- This half shell closes a toy robot's left forearm on the side toward the body. It holds half of the elbow hinge and half of the hand's stem.
- Datum: the elbow axis on the seam; x outward, y to the rear, z up. The part lies at x below 0.
- Upper arm: enters from above, 6.2 mm thick with a round end and, behind it, a heel that reaches y = 8.4 between z = 6 and z = -3 when the arm is straight; side face at x = -3.5, but at x = -4.45 above z = 3.5; a 3.5 mm stub runs on to x = -6.3. It turns through 90 degrees.
- A 3.5 × 1.5 mm O-ring round the stub must be squeezed by a fifth for friction.
- Hand: neck 4.6 (x) × 4.4 mm (y) at y = 3.2; its shoulder is at z = -19.85. A head 7.6 × 7 mm has its underside at z = -18.1.
- Outer half: has a screw boss at y = 3.4, z = -9.4, for a 2 × 8 mm thread-forming screw with a 3.8 mm head.
- Load: half of a 67 N pull on the hand; also, shared with the outer half, a child's 20 N across the hand, 30.4 mm below the axis, with the elbow at either stop.
- Yearly need: 100,000.

The O-ring sets the main size. To squeeze its 1.5 mm cord to 1.2 mm, the cheek stands at x = -4.7, which is 1.2 mm from the arm's face. A 7.1 mm round hollow clears the arm's end and the ring.

The stub turns in a 3.7 mm hole with 2.2 mm of cheek above it. Half the pull, 33.5 N, shears two planes of 2.2 × 1.6 mm, which is 4.8 MPa. The stop of the bent elbow loads the cheek more: 20 N at 30.4 mm presses the arm on the slot's front edge, 5.5 mm from the axis, with 110 N, and the stub pushes back as hard. Half of that, 55 N, gives 7.8 MPa on the same planes, so ABS is enough. The piece is injection moulded with 1.5 mm walls, but the cheek is solid and up to 4 mm thick, so its face toward the body may sink. The gate belongs near the cheek, so that it is packed until it freezes.

At the lower end a 1.5 mm wall, notched for the neck, lies between the hand's shoulder and its head. The head is wider than the notch, so the hand cannot pull out, and the notch's flats keep the neck from turning.

The screw goes in from this side, toward the body. Its head sits in a well, on a 1.5 mm floor at the seam. The front carries a panel raised by 0.5 mm.

The model, in build123d:

```python
"""Left forearm inner."""

import math
from bisect import bisect
from functools import cache
from itertools import accumulate
from build123d import *

OUTER, INNER = 1, -1  # halves that part at x = 0, drawn for the robot's left side
ARM_WALL = 1.5
DRAFT, RIB_DRAFT = 1.0, 0.6
SHUT_LEAN = 3  # of the sides of a notch or window, where the mould's core shuts on its cavity
PLAY = 0.2
PILOT_D = 1.6
CLEAR_D = 2.3
BOSS_D, WELL_D, WELL_BORE, WELL_FLOOR = 4.2, 6.8, 4.4, 1.5
RING_CORD = 1.5
LINK_W = 9
LINK_T = 6.2
STUB_D = 3.5
STUB_L = 1.6
CHEEKS = {OUTER: LINK_W / 2, INNER: LINK_W / 2 + PLAY}  # how far each side of the forearm's slot stands from the seam
FOREARM_ROWS = [(4.2, -2.6, 4.4, 7.2, 7.0), (2.2, -3.9, 6.0, 8.1, 7.7), (0, -4.6, 7.4, 8.8, 8.2), (-3.3, -5.2, 9.3, 9.6, 8.7), (-8, -6.2, 11.4, 10.4, 9.1),
                (-13.5, -6.5, 13.2, 10.7, 9.1), (-19.5, -5.9, 14.0, 10.5, 8.4), (-24, -4.4, 11.4, 10.2, 8), (-28.5, -1.4, 7.2, 9.8, 7.6)]
FOREARM_END, FOREARM_SCREW = -19.8, (3.4, -9.4)
GUARD_UNDERSIDE = [(3.6, -19.9), (8.0, -23.4), (9.2, -27.4)]
GUARD_AT, GUARD_SIZE = (3.5, -19), (9.2, 8.3)  # its round tip
PANEL_AT, PANEL_SIZE, PANEL_DEPTH = (3.7, -22), (7.4, 10.4), 0.4  # the hollow over the guard
BRACER, BRACER_HEIGHT = [(5.6, -2), (5.6, -4.5), (4, -8.6), (4, -21)], 0.5  # the raised front, one side
WRIST_Y = 3.2
WRIST_T = 4.4
WRIST_NECK_W = 4.6


def slope(degrees):
    return math.tan(math.radians(degrees))


def pin(at, way, d, length, taper=0.0):
    """A round pin, d across where it starts; it widens by taper degrees a side."""
    plane = Plane(origin=at, z_dir=way)
    if not taper:
        return Solid.make_cylinder(d / 2, length, plane)
    return Solid.make_cone(d / 2, d / 2 + length * slope(taper), length, plane)


def widened(corners, by):
    """The corners of a polygon moved out square to its sides."""
    points = [Vector(c) for c in corners]
    turn = math.copysign(1, sum(a.cross(b).Z for a, b in zip(points, points[1:] + points[:1])))
    normals = [(b - a).normalized().cross(Vector(0, 0, turn)) for a, b in zip(points, points[1:] + points[:1])]
    return [p + (m + n) * (by / (1 + m.dot(n))) for p, m, n in zip(points, normals[-1:] + normals, normals)]


def prism(plane, corners, depth, taper=0.0, radius=0.0):
    """A polygon drawn along the plane's normal; it widens by taper degrees a side."""
    wires = []
    for level in (0, depth):
        grow = abs(level) * slope(taper)
        wire = Wire.make_polygon(widened(corners, grow))
        wires.append(plane.offset(level) * (wire.fillet_2d(radius + grow, wire.vertices()) if radius else wire))
    return Solid.make_loft(wires, ruled=True)


def open_slot(plane, corners, depth):
    """A slot in a half shell, drawn as it is at its floor. It opens toward the seam, for the mould's core to shut on its cavity."""
    return prism(plane, widened(corners, abs(depth) * slope(SHUT_LEAN)), depth, -SHUT_LEAN)


def rectangle(u0, u1, v0, v1):
    return [(u0, v0), (u1, v0), (u1, v1), (u0, v1)]


def at_y(y):
    """The plane of (x, z) at y; its normal points to the front."""
    return Plane.XZ.offset(-y)


def at_x(x):
    """The plane of (y, z) at x."""
    return Plane.YZ.offset(x)


def turned(profile, axis=Axis.Z):
    """A body of revolution from its (radius, height) corners about z, or (x, radius) corners about x."""
    plane = Plane.XZ if axis == Axis.Z else Plane.XY
    return Solid.revolve(Face(plane * Wire.make_polygon(profile)), 360, axis)


def screw_boss(at, way, length=40):
    return pin(at, way, BOSS_D, length, RIB_DRAFT)


def pilot_hole(at, way, depth):
    """The pilot of a thread-forming screw, with its lead-in."""
    lead = 0.3
    return Plane(origin=at, z_dir=way) * turned([(0, 0), (PILOT_D / 2 + lead, 0), (PILOT_D / 2, lead), (PILOT_D / 2 - depth * slope(RIB_DRAFT), depth), (0, depth)])


def screw_well(at, way, length=45):
    return pin(at, way, WELL_D, length, RIB_DRAFT)


def well_bore(at, way, length=45):
    """The room for a screw's shank, its head and the driver."""
    mouth = WELL_BORE / 2 + length * slope(RIB_DRAFT)
    return Plane(origin=at, z_dir=way) * turned([(0, -1), (CLEAR_D / 2, -1), (CLEAR_D / 2, WELL_FLOOR), (WELL_BORE / 2, WELL_FLOOR), (mouth, length), (0, length)])


def blend(rows, count, measured):
    """Rows at even steps on curves that pass through the given ones and never overshoot them."""
    steps = [math.dist(a[:measured], b[:measured]) for a, b in zip(rows, rows[1:])]
    rates = [[(v - u) / h for u, v in zip(a, b)] for a, b, h in zip(rows, rows[1:], steps)]
    slopes = [rates[0], *([2 * p * q / (p + q) if p * q > 0 else 0 for p, q in zip(a, b)] for a, b in zip(rates, rates[1:])), rates[-1]]
    run, out = [0, *accumulate(steps)], []
    for i in range(count):
        s = i * run[-1] / (count - 1)
        k = min(bisect(run, s), len(steps)) - 1
        t, h = (s - run[k]) / steps[k], steps[k]
        out.append([(1 + 2 * t) * (1 - t) ** 2 * a + t * (1 - t) ** 2 * h * p + t * t * (3 - 2 * t) * b + t * t * (t - 1) * h * q
                    for a, b, p, q in zip(rows[k], rows[k + 1], slopes[k], slopes[k + 1])])
    return out


@cache
def forearm_hull(side, inset=0.0):
    """A half forearm as a solid body, with chamfered corners and a crowned face; with an inset, a body under its skin."""
    sections = []
    for z, front, rear, outer, inner in blend(FOREARM_ROWS, 10, 1):
        front, rear, depth = front + inset, rear - inset, (outer if side == OUTER else inner) - inset
        corner = 0.13 * (rear - front)
        flank = [(0, front, z), (side * 0.56 * depth, front + 0.2, z), (side * 0.84 * depth, front + corner, z)]
        other = [(x, front + rear - y, z) for x, y, z in reversed(flank)]
        crown = Edge.make_three_point_arc(flank[-1], (side * depth, (front + rear) / 2, z), other[0])
        lines = [Edge.make_line(a, b) for a, b in zip([*other, *flank], [*other[1:], *flank])]
        sections.append(Wire([crown, *lines]))
    return Solid.make_loft(sections)


def hand_room(side):
    """What is cut from the forearm's end: all of the inner half, and of the outer half what lies inside the guard."""
    if side == OUTER:
        edge = [(-1, FOREARM_END + 0.15), *GUARD_UNDERSIDE, (13, GUARD_UNDERSIDE[-1][1] + 0.2), (13, -32), (-1, -32)]
    else:
        edge = [(1, FOREARM_END), (-13, FOREARM_END + 0.3), (-13, -32), (1, -32)]
    return prism(at_y(20), edge, 30)


def forearm_room(side, inset):
    with BuildPart() as room:
        add(forearm_hull(side, inset))
        add(prism(at_x(0), rectangle(-20, 20, FOREARM_END + inset, -LINK_T / 2 - 0.05 - inset), side * 12, -DRAFT), mode=Mode.INTERSECT)
    return room.part


def forearm_openings(side):
    """The elbow's slot, the hollow in its floor that clears the link's eye and the O-ring, its bearing, and the wrist's seat."""
    slot = open_slot(at_x(0), rectangle(-12, 16, -LINK_T / 2, 6), side * CHEEKS[side])
    hollow = pin((0, 0, 0), (side, 0, 0), STUB_D + 2 * RING_CORD + 3 * PLAY, CHEEKS[side], -RIB_DRAFT)
    bearing = pin((0, 0, 0), (side, 0, 0), STUB_D + PLAY, CHEEKS[side] + STUB_L + PLAY)
    half = (WRIST_T + PLAY) / 2
    wrist = prism(at_x(0), rectangle(WRIST_Y - half, WRIST_Y + half, FOREARM_END - 0.3, FOREARM_END + ARM_WALL + 0.3), side * (WRIST_NECK_W + PLAY) / 2)
    return [slot, hollow, bearing, wrist]


def forearm_half(side):
    way, (y, z) = (side, 0, 0), FOREARM_SCREW
    with BuildPart() as room:
        add(forearm_room(side, ARM_WALL))
        add((screw_boss if side == OUTER else screw_well)((0, y, z), way, 12), mode=Mode.SUBTRACT)
    with BuildPart() as half:
        add(forearm_hull(side))
        with BuildPart(mode=Mode.PRIVATE) as bracer:
            add(prism(Plane.XZ, [(side * x, z) for x, z in ((0, BRACER[0][1]), *BRACER, (0, BRACER[-1][1]))], 10))
            add(forearm_hull(side, -BRACER_HEIGHT), mode=Mode.INTERSECT)
        add(bracer.part)
        if side == OUTER:
            with BuildPart(mode=Mode.PRIVATE) as panel:
                with BuildSketch(at_x(6)):
                    with Locations(PANEL_AT):
                        Ellipse(*PANEL_SIZE)
                extrude(amount=6)
                add(forearm_hull(side, PANEL_DEPTH), mode=Mode.SUBTRACT)
            add(panel.part, mode=Mode.SUBTRACT)
            with BuildSketch(at_x(0)):
                with Locations((GUARD_AT[0], FOREARM_END - 0.6)):
                    Rectangle(30, 12, align=(Align.CENTER, Align.MAX))
                with Locations(GUARD_AT):
                    Ellipse(*GUARD_SIZE, mode=Mode.SUBTRACT)
            extrude(amount=12, mode=Mode.SUBTRACT)
        split(bisect_by=Plane(origin=(0, 0, FOREARM_ROWS[0][0] - 0.05), z_dir=(side * slope(DRAFT), 0, 1)), keep=Keep.BOTTOM)
        add(hand_room(side), mode=Mode.SUBTRACT)
        add(room.part, mode=Mode.SUBTRACT)
        add(forearm_openings(side), mode=Mode.SUBTRACT)
        if side == OUTER:
            add(pilot_hole((0, y, z), way, 8), mode=Mode.SUBTRACT)
        else:
            add(well_bore((0, y, z), way), mode=Mode.SUBTRACT)
    return half.part


@cache
def make_left_forearm_inner():
    return forearm_half(INNER)


result = make_left_forearm_inner()
```
